This part holds a sensor board on the back of a gearmotor and shields the spinning vane there. The motor's can is a plain 22 mm cylinder and may not be drilled or glued. Datum: the motor's rear face and axis, z rearward, y up, x to the side.

The board lies flat, 12 mm above the axis. Two 1.7 mm tapping screws hold it, at x -12, z 0.5 and x 11, z 7.5. Two light barriers hang 5.4 mm down from it, filling x ±4.7 and z 4.7 to 10.3. The vane has a radius of 9.5 mm and turns at z 7 to 8. Two motor tags stand at x 6, up to z 2.5, and their wires come in from the +x side.

A deck lies 14.5 mm below the axis. The part must come off again with hand tools. 4,000 a year, indoors.

With no drilling or glue, the housing grips the can. A ring 6 mm wide, bored 22.2 mm, is slit by 1.5 mm and drawn shut by an M2.5 screw through a lug. Closing on 22 mm takes only 0.6 mm of that slit. A window on the +x side parts the ring from the cup behind it, so the ring can close there, and it also lets the motor's wires in.

Behind the motor the bore steps down to 21 mm. That step stops the housing on the motor's rear face, which sets the board's place along the vane, and leaves 1 mm round the blades. The outside is 26 mm, 1.5 mm clear of the deck.

The top is flat for the board, with two 5 mm posts for its screws and an opening of 11 x 6.5 mm for the barriers. It is moulded in black ABS, parted through the axis, with 1 degree of draft on the lug, posts and cup; slides from each end form the bores.

CAD program (CadQuery, mm):

```python
"""Encoder housing.

The origin is on the axis at the gearhead's front face, 51 mm ahead of the motor's rear face, and z runs forward:
z here = -51 - the brief's z. x and y are the brief's, with +x on the left as seen from behind the motor.
"""

import math
import cadquery as cq

MOTOR_D = 22
FACE_T, RING_L, ADAPTER_T, CAN_L, LID_T = 3, 15, 2, 29, 2
RING_END = -FACE_T - RING_L
CAN_FRONT = RING_END - ADAPTER_T
CAN_END = CAN_FRONT - CAN_L
MOTOR_END = CAN_END - LID_T
HOUSING_D, HOUSING_SEAT, HOUSING_BORE = 26, MOTOR_D + 0.2, 21
CLAMP_FRONT, CLAMP_REAR, WINDOW_REAR, HOUSING_REAR = -42, -48, -55, -63.5
CLAMP_Z = (CLAMP_FRONT + CLAMP_REAR) / 2
LUG_IN = 10
LUG_OUT = 18
LUG_H = 12
SLIT = 1.5
CLAMP_X = 15
CLAMP_HOLE = 2.8
HOUSING_TOP, WINDOW_X, DRAFT = 12, 8, 1
POSTS, POST_D, POST_HOLE, POST_DEPTH = [(-12, -51.5), (11, -58.5)], 5, 1.4, 5
VANE_Z = -58.5
BARRIER_L = 5.5
SIGHT_W, SIGHT_L = 11, BARRIER_L + 1


def lathed(profile):
    """A round piece from its half section (radius, z)."""
    return cq.Workplane("XZ").polyline(profile).close().revolve(360, (0, 0, 0), (0, 1, 0))


def housing_bore():
    """The seat for the motor's can, and the cup behind it."""
    lean = (MOTOR_END - HOUSING_REAR) * math.tan(math.radians(DRAFT))
    seat, cup = HOUSING_SEAT / 2, HOUSING_BORE / 2
    front = lathed([(0, CLAMP_FRONT), (seat + 0.5, CLAMP_FRONT), (seat, CLAMP_FRONT - 0.5), (seat, MOTOR_END), (0, MOTOR_END)])
    rear = lathed([(0, MOTOR_END), (cup, MOTOR_END), (cup + lean, HOUSING_REAR), (0, HOUSING_REAR)])
    return front, rear


r = HOUSING_D / 2
lean = r * math.tan(math.radians(DRAFT))
seat_bore, cup_bore = housing_bore()

# the flat that the board lies on
flat = cq.Workplane(origin=(0, HOUSING_TOP, CLAMP_REAR - HOUSING_D)).box(
    HOUSING_D, r, HOUSING_D, centered=(True, False, False)
)

# the window for the motor's wires, which also frees the clamp
window = (
    cq.Workplane("YZ", origin=(WINDOW_X, 0, 0))
    .polyline([
        (0, CLAMP_REAR),
        (-r, CLAMP_REAR + lean),
        (-r, WINDOW_REAR - lean),
        (0, WINDOW_REAR),
        (r, WINDOW_REAR - lean),
        (r, CLAMP_REAR + lean),
    ])
    .close()
    .extrude(r)
)

# the clamp's lug, trimmed flush with the housing's front
lug = (
    cq.Workplane("XZ")
    .center(LUG_IN, CLAMP_REAR)
    .rect(LUG_OUT - LUG_IN, CLAMP_FRONT - CLAMP_REAR + 1, centered=False)
    .extrude(LUG_H / 2, taper=DRAFT)
    .mirror("XZ", union=True)
    .cut(cq.Workplane(origin=(0, 0, CLAMP_FRONT)).rect(3 * LUG_OUT, 3 * LUG_OUT).extrude(HOUSING_D))
)
slit = cq.Workplane(origin=(LUG_IN, 0, CLAMP_Z)).box(
    LUG_OUT, SLIT, CLAMP_FRONT - CLAMP_REAR + 1, centered=(False, True, True)
)
clamp_hole = (
    cq.Workplane("XZ")
    .center(CLAMP_X, CLAMP_Z)
    .circle(CLAMP_HOLE / 2)
    .extrude(LUG_H, taper=-DRAFT)
    .mirror("XZ", union=True)
)

# the posts stand on y = 0 and narrow towards the board
posts = (
    cq.Workplane("XZ")
    .pushPoints(POSTS)
    .circle(POST_D / 2)
    .extrude(HOUSING_TOP, taper=DRAFT)
    .mirror("XZ")
)
post_holes = (
    cq.Workplane("XZ", origin=(0, HOUSING_TOP, 0))
    .pushPoints(POSTS)
    .circle(POST_HOLE / 2)
    .extrude(POST_DEPTH, taper=DRAFT)
)

# the opening for the light barriers
sight = (
    cq.Workplane(origin=(0, 0, VANE_Z))
    .box(SIGHT_W, HOUSING_TOP, SIGHT_L, centered=(True, False, True))
    .edges("|Y")
    .fillet(0.8)
)

housing = (
    cq.Workplane(origin=(0, 0, HOUSING_REAR))
    .circle(r)
    .extrude(CLAMP_FRONT - HOUSING_REAR)
    .cut(flat)
    .cut(window)
    .union(lug)
    .union(posts)
    .cut(seat_bore)
    .cut(cup_bore)
    .cut(slit)
    .cut(clamp_hole)
    .cut(post_holes)
    .cut(sight)
)

result = housing
```
